On a disinfection robot, a box of electrical gear carries the lamp tower on its lid. Its two long side walls are still to be designed.

Take the middle of one wall, on the floor plate's top face, as datum; y runs along the wall.
- Corner posts end at y = ±160.
- Floor plate below, lid at 120 mm height; both are 4.76 mm thick.
- Both plates have holes for M5 countersunk screws at y = ±100, on the wall's centreline.
- The gear works at 230 V. The floor plate is earthed; both plates are painted.
- The wall's outer face is 15 mm outside that line; inside, the gear begins 22 mm from the line.
- A push on the tower loads one wall with about 200 N, up or down.
- Outer faces are in view, handled and wiped.
- 40 walls a year.

The wall fills a gap of 320 × 120 mm and must take screws in its top and bottom edges. A 30 × 120 mm slotted profile in 6063 does this as it comes: it is exactly as high as the box, and its narrow edges each have a slot on the centreline. M5 nuts slide to y = ±100, so the wall needs no drilled or tapped hole.

It is sawn to 320 mm. Square ends matter, because they stand against the posts. The 30 mm thickness puts the outer face 15 mm from the screw line and leaves 7 mm to the gear inside.

Left open, the four slots in the outer face, 8.2 mm wide and 9 mm deep, couldn't be wiped clean. So each is closed with a snap-in cover strip for slot 8, 320 mm long: four to a wall, 160 a year.

A folded sheet would be lighter, but it would need flanges, nuts and some stiffening to carry the lid. Here 200 N is nothing for the section. The sawn ends are brushed to a 0.25 mm break for the hands that handle them, and the piece is anodised.

Anodising and paint both insulate, so the screws don't surely earth the wall, and a loose 230 V lead could make it live. So each wall gets a 1.5 mm² earth lead from the floor plate, its ring lug held by an M5 × 8 button-head screw and a nut in the top inner slot, at y = 0. A toothed washer for M5 is 10 mm across and would catch only 0.9 mm of each lip of the slot. Instead the anodising is filed off there, and a plain washer 15 mm across lies under the lug, on 3.4 mm of bare metal at each side. The toothed washer goes under the screw's head, against loosening.

Washer, lug, toothed washer and head stand 1.2 + 0.8 + 0.6 + 2.8 = 5.4 mm off the face. That is within the 7 mm, and the gear beside the wall doesn't reach that slot's height of 105 mm. The floor plate's designer is asked for room on its earth stud for two more lugs, one from each wall: 1.6 mm in all.

The part in CadQuery (millimetres):

```python
"""Deck side: one side wall of the box, drawn standing on end.

The origin lies in the middle of one sawn end. z runs along the wall (the brief's y + 160), and x is the height, from -60 at the floor plate to 60 at the lid.
Separate pieces, not drawn here: the cover strips in the outer face's four slots, and the earth lug at the inner face's top slot.
"""

import cadquery as cq

BRUSH_BREAK = 0.25
GRID = 30
HALF = GRID / 2
SLOT_W, SLOT_LIP, SLOT_DEPTH = 8.2, 2, 9
SLOT_FLANK = [(SLOT_W / 2, -1), (SLOT_W / 2, SLOT_LIP), (8.25, SLOT_LIP), (8.25, 5.3), (4.55, SLOT_DEPTH)]
VOID_FLANK = [(4.55, 9), (8.8, 4.75), (13, 4.75)]  # hollow between two cells
CORE_D, CORNER_HOLE_D, CORNER_HOLE_AT, PROFILE_R = 6.8, 4.2, 11.5, 2
DECK_L = 440
DECK_SIDE_LEN = DECK_L - 4 * GRID


def slot_outline(flank, face):
    """A T-slot in the face that lies so far along +x from the middle of its cell."""
    return [(face - v, u) for u, v in flank] + [(face - v, -u) for u, v in flank[::-1]]


length = DECK_SIDE_LEN
count = 4
cells = [(GRID * k - HALF * (count - 1), 0) for k in range(count)]

bar = cq.Workplane("XY").rect(GRID * count, GRID).extrude(length).edges("|Z").fillet(PROFILE_R)

# a slot in each free side
slot = cq.Workplane("XY").polyline(slot_outline(SLOT_FLANK, HALF)).close().extrude(length)
free_sides = [(cells[-1], 0), (cells[0], 180)] + [(cell, turn) for cell in cells for turn in (90, 270)]
for (x, y), turn in free_sides:
    bar = bar.cut(slot.rotate((0, 0, 0), (0, 0, 1), turn).translate((x, y, 0)))

# both ends are brushed along the outer contour only, before the bores and hollows are cut
bar = bar.faces("<Z or >Z").edges().chamfer(BRUSH_BREAK)

# a hollow between neighbours
void_points = [(a * v, a * b * u) for a in (1, -1) for b in (-1, 1) for u, v in VOID_FLANK[::b]]
void = cq.Workplane("XY").polyline(void_points).close().extrude(length)
for x, y in cells[:-1]:
    bar = bar.cut(void.translate((x + HALF, y, 0)))

# a core in each cell, and the corner holes
cores = cq.Workplane("XY").pushPoints(cells).circle(CORE_D / 2).extrude(length)
corner_holes = (
    cq.Workplane("XY")
    .rarray(GRID * (count - 1) + 2 * CORNER_HOLE_AT, 2 * CORNER_HOLE_AT, 2, 2)
    .circle(CORNER_HOLE_D / 2)
    .extrude(length)
)

result = bar.cut(cores).cut(corner_holes)
```
